Please draw the front shell for one eye of a rover's stereo head; four a year. Origin on the lens axis at the joint with the lid; z forward, y up.

The lid is 80 wide and 78 high and carries the camera. It has twelve M2 threads: at x ±37 with y -27, 0 and 27, and at y ±36 with x -27, 0 and 27. The camera's hood is 30 mm across, ends at z 30 and is open 27 wide. In front of it belongs a glass window, 30 x 2.

The shell stands in a bay of the head that reaches 50 mm from the axis on one side, 41 on the other, 41 down and 40 up, with 7.5 corners. It must not pass z 37. Dust and showers must stay out, and someone may push on it with 35 N.

The shell is a box with a flange, milled from solid 6061 so that only the lid's joint and the window's bond need to keep the weather out. Bare metal on metal would let a shower creep in between the lid's screws, so that joint is closed on a thin, unbroken bead of neutral-cure silicone, laid on the 4.3 mm of flange between the cavity and the screw holes. Whoever opens the shell cuts the bead, and lays a new one on clean metal.

The flange copies the lid, 80 x 78 and 3 thick. The box is 68 x 66, which leaves room for the M2 heads beside it. It ends at z 34, inside the 37 allowed.

Walls and front are 2.5 mm, ample for a 35 N push. The cavity is 31.5 deep, so its corners have a 5.5 radius for a cutter stout enough to reach the bottom.

The window is glued in from inside, in a 30.5 recess 1 mm deep, against a lip of 1.5 round a 26 mm opening. A knock from the front would pull at its glue, but the glass sits sheltered behind the lip. Its inner face is at z 30.5, half a millimetre in front of the hood.

The model, in CadQuery:

```python
"""Camera housing."""

import cadquery as cq

SIDES = (1, -1)
CLEAR = {2: 2.4, 2.5: 2.9, 3: 3.4, 4: 4.5}
CAMERA_BOX = (68, 66, 31)
CAMERA_WALL = 2.5
APERTURE_D = 26
CAMERA_FLANGE, CAMERA_FLANGE_T, CAMERA_SCREW_PITCH, WINDOW = (80, 78), 3, 27, (30, 2)


def rounded_block(width, depth, height, radius):
    return cq.Workplane("XY").box(width, depth, height, centered=(True, True, False)).edges("|Z").fillet(radius)


CAMERA_SCREWS = [(x, y) for side in SIDES for k in (-1, 0, 1) for x, y in (
    (side * (CAMERA_FLANGE[0] + CAMERA_BOX[0]) / 4, k * CAMERA_SCREW_PITCH), (k * CAMERA_SCREW_PITCH, side * (CAMERA_FLANGE[1] + CAMERA_BOX[1]) / 4))]
CAMERA_H = CAMERA_FLANGE_T + CAMERA_BOX[2]
WINDOW_Z = CAMERA_H - CAMERA_WALL + 1 - WINDOW[1]

wide, high, deep = CAMERA_BOX
flange = rounded_block(*CAMERA_FLANGE, CAMERA_FLANGE_T, 6)  # closed on the lid with a bead of neutral-cure silicone, all round inside the screw holes
cavity = rounded_block(wide - 2 * CAMERA_WALL, high - 2 * CAMERA_WALL, CAMERA_H - CAMERA_WALL, 5.5)
window = cq.Workplane("XY", origin=(0, 0, WINDOW_Z)).circle((WINDOW[0] + 0.5) / 2).extrude(WINDOW[1])

housing = (
    flange
    .union(rounded_block(wide, high, CAMERA_H, 2))
    .cut(cavity)
    .cut(window)
    .faces(">Z").workplane(origin=(0, 0, 0)).hole(APERTURE_D, CAMERA_WALL)
    .faces("<Z").workplane(origin=(0, 0, 0)).pushPoints(CAMERA_SCREWS).hole(CLEAR[2], CAMERA_FLANGE_T)
)

result = housing
```
